This is the lower of two hub plates, 12 mm apart, that hold six 12 mm square rotor arms at 60° spacing. From the hub centre, x across, each arm has M3 bolts at 50 and 78 mm radius. The arms at 0° and 180° are fixed; the other four swing 60° toward them about the inner bolt, and the outer bolt, with a 9 × 0.8 mm washer and nut underneath, must hold them open against 6 N m. M3 spacers stand at (±16, ±72) and (±72, ±22). Two landing arches bear on the underside along y = ±58, with M2.5 bolts at (±23, ±66) and (±14, ±50) and a moulding scar at x = 0. A circuit board needs M3 holes at 30.5 mm square, and cables pass the middle. Each rotor lifts 10 N at 350 mm radius. We need 2,000 a year.

The plate has to guide, stop and lock four arms, so those features come first. I rout it from 1.5 mm phenolic laminate with the underside up, so that every cut is made in one set-up. The outline is a hexagon, 156 mm across flats, with its rounded corners under the arms; there the rim reaches 86 mm and supports each tube beyond its outer bolt.

Four arc slots, 3.2 mm wide on a 28 mm radius, guide the outer bolts, and their ends stop the arms. At each open end I sink a seat 9.2 mm across and 0.7 mm deep for the washer. Its wall holds 5.8 × 0.7 × 100 MPa × 28 mm = 11 N m, against the 6 asked, and 0.8 mm of sheet remains under the nut. A 28 mm centre hole passes the cables. A window over each arch's crown clears the moulding scar, and further windows save mass.

The model, in FreeCAD:

```python
"""Lower plate. Underside up, with the seats of the lock washers at the open ends of the arc slots."""

from math import cos, radians, sin

import FreeCAD as App
import Part
from FreeCAD import Vector

sheet = 1.5
bolt_hole, small_hole = 3.2, 2.7  # M3 and M2.5 clearance
strap_slot = 3
window_r = 3
arm_angles = (0, 60, 120, 180, 240, 300)
pivot_r, lock_r = 50, 78
fold = 60  # until it lies alongside the fixed side arm
folds = {"rear right": (60, -1), "rear left": (120, 1), "front left": (240, -1), "front right": (300, 1)}  # arm, and the way it swings
lock_seat_d, lock_seat_depth = 9.2, 0.7  # the nut draws that washer into this seat only when the arm is fully open
hub_flats, hub_corner = 156, 25
hub_hole = 28
rim_spacers = ((16, 72), (72, 22))  # in each quarter
lower_window_at, lower_window = (54, 22), (12, 18)  # in the lower plate
lower_inner_at, lower_inner = (31, 21), (16, 22)  # in the lower plate
crown_window_y, crown_window = 60, (16, 18)  # in the lower plate, over the gate scar of each arch
end_window_from, end_window_to, end_window_half = 21, 45, 17
edge_slot_r, edge_slot_length, edge_slot_angles = 73, 16, (30, 150, 210, 330)
board_pitches = (30.5, 45)  # standard M3 seats of flight controllers and distribution boards, square to the nose
leg_y = 58
lugs = ((23, 8), (14, -8))  # bolts under the hub, outboard and inboard of the arch


def polar(r, angle):
    return Vector(r * cos(radians(angle)), r * sin(radians(angle)), 0)


def quarters(x, y):
    return [Vector(x, y, 0), Vector(-x, y, 0), Vector(-x, -y, 0), Vector(x, -y, 0)]


fixed_angles = [a for a in arm_angles if a not in dict(folds.values())]
pivots = [polar(pivot_r, a) for a in arm_angles]
hub_spacers = [p for x, y in rim_spacers for p in quarters(x, y)]
small_board = quarters(board_pitches[0] / 2, board_pitches[0] / 2)
lock_seats = [polar(lock_r, angle) for angle, _ in folds.values()]
leg_bolts = [p for x, out in lugs for p in quarters(x, leg_y + out)]


def rounded_prism(points, corner):
    """A polygon as thick as the sheet, with its upright edges rounded."""
    prism = Part.Face(Part.makePolygon(points + points[:1])).extrude(Vector(0, 0, sheet))
    return prism.makeFillet(corner, [e for e in prism.Edges if e.BoundBox.ZLength > sheet / 2])


def window(at, size):
    x, y = size[0] / 2, size[1] / 2
    return rounded_prism([at + p for p in quarters(x, y)], window_r)


def triangle(apex, base, half, corner):
    """A window along x that points to the centre."""
    return rounded_prism([Vector(apex, 0, 0), Vector(base, -half, 0), Vector(base, half, 0)], corner)


def edge_slot(angle):
    """A strap slot square to the radius at this angle."""
    r = strap_slot / 2
    half = edge_slot_length / 2 - r
    inner, outer = edge_slot_r - r, edge_slot_r + r
    a, b = Vector(outer, half, 0), Vector(inner, half, 0)
    c, d = Vector(inner, -half, 0), Vector(outer, -half, 0)
    wire = Part.Wire([
        Part.Arc(a, Vector(edge_slot_r, half + r, 0), b).toShape(),
        Part.LineSegment(b, c).toShape(),
        Part.Arc(c, Vector(edge_slot_r, -half - r, 0), d).toShape(),
        Part.LineSegment(d, a).toShape(),
    ])
    return Part.Face(wire).extrude(Vector(0, 0, sheet)).rotated(Vector(0, 0, 0), Vector(0, 0, 1), angle)


def arc_slot(centre, radius, start, size):
    r = bolt_hole / 2
    end, middle = start + size, start + size / 2
    inner, outer = radius - r, radius + r
    a, b = centre + polar(outer, start), centre + polar(outer, end)
    c, d = centre + polar(inner, end), centre + polar(inner, start)
    wire = Part.Wire([
        Part.Arc(a, centre + polar(outer, middle), b).toShape(),
        Part.Arc(b, centre + polar(radius, end) + polar(r, end + 90), c).toShape(),
        Part.Arc(c, centre + polar(inner, middle), d).toShape(),
        Part.Arc(d, centre + polar(radius, start) + polar(r, start - 90), a).toShape(),
    ])
    return Part.Face(wire).extrude(Vector(0, 0, sheet))


def centre_plate(windows, holes):
    """What both centre plates share. The ends of the four arc slots stop the folding arms."""
    corner_r = hub_flats / 2 / cos(radians(30))
    outline = rounded_prism([polar(corner_r, a) for a in arm_angles], hub_corner)
    cuts = [Part.makeCylinder(hub_hole / 2, sheet)]
    for at, size in windows:
        cuts += [window(p, size) for p in quarters(*at)]
    end_window = triangle(end_window_from, end_window_to, end_window_half, window_r)
    cuts += [end_window.rotated(Vector(0, 0, 0), Vector(0, 0, 1), a) for a in (90, 270)]
    cuts += [edge_slot(angle) for angle in edge_slot_angles]
    for angle, way in folds.values():
        cuts.append(arc_slot(polar(pivot_r, angle), lock_r - pivot_r, min(angle, angle + way * fold), fold))
    for p in pivots + [polar(lock_r, a) for a in fixed_angles] + hub_spacers + holes:
        cuts.append(Part.makeCylinder(bolt_hole / 2, sheet, p))
    return outline.cut(cuts)


plate = centre_plate([(lower_window_at, lower_window), (lower_inner_at, lower_inner)], small_board)
cuts = [window(Vector(0, y, 0), crown_window) for y in (-crown_window_y, crown_window_y)]
cuts += [Part.makeCylinder(small_hole / 2, sheet, p) for p in leg_bolts]
for p in lock_seats:
    cuts.append(Part.makeCylinder(lock_seat_d / 2, lock_seat_depth, p + Vector(0, 0, sheet - lock_seat_depth)))

result = plate.cut(cuts)
Part.show(result)
```
